This part carries the camera and video transmitter in a model aeroplane's nose, and must slide out rearward with both for service. Take the front face of the bulkhead behind it as datum. Foam grooves on both sides, 38.4 mm apart at their floors and 2.2 high, run from 6 to 32 mm forward; their mouths are 31 mm apart, and the air duct's floor lies 2 mm below them. The transmitter, 30 mm square with M2 holes on a 25.5 square, is centred 16 mm forward and is screwed from below with heads 1.6 high. The camera's bracket, 22 mm wide, stands from 32 to 49 mm forward, in a slot 24 mm wide. The gear weighs up to 100 g, so it loads the part with 4 N in a 4 g pull-out. Yearly need: 1,500.

A flat plate does the whole job: it slides in the grooves, and the bulkhead keeps it there. I cut it by laser from 2 mm plywood, which leaves 0.2 mm of play in the grooves' height.

The plate is 32 × 38 mm, so each edge sits 3.5 mm deep in its groove. Four 2.2 mm holes take the transmitter's M2 screws. Their heads hang in the 2 mm gap under the plate and clear the duct floor by 0.4 mm.

The camera stands ahead of the grooves, where the slot narrows to 24 mm. A tongue 18 mm wide therefore runs 7 mm forward under the bracket's floor and gives it 126 mm² to be glued to. Plate and tongue leave rearward in one pull.

A 20 mm hole in the middle opens the transmitter's underside to the duct.

The model, in build123d:

```python
"""Equipment shelf. Carries video unit and camera, and slides out aft with them.

x runs forward from the plate's middle, 16 mm ahead of the bulkhead's front face; z = 0 is the underside.
"""

from build123d import *

PLY = 2
SHELF_L = 32
SHELF_W = 38
SHELF_TONGUE = (7, 18)
VTX_W = 30
VTX_HOLES = 25.5

with BuildPart() as shelf:
    with BuildSketch():
        RectangleRounded(SHELF_L, SHELF_W, 2)
        with Locations((SHELF_L / 2, 0)):
            Rectangle(*SHELF_TONGUE, align=(Align.MIN, Align.CENTER))
        Circle(VTX_W / 3, mode=Mode.SUBTRACT)
        with GridLocations(VTX_HOLES, VTX_HOLES, 2, 2):
            Circle(1.1, mode=Mode.SUBTRACT)
    extrude(amount=PLY)

result = shelf.part
```
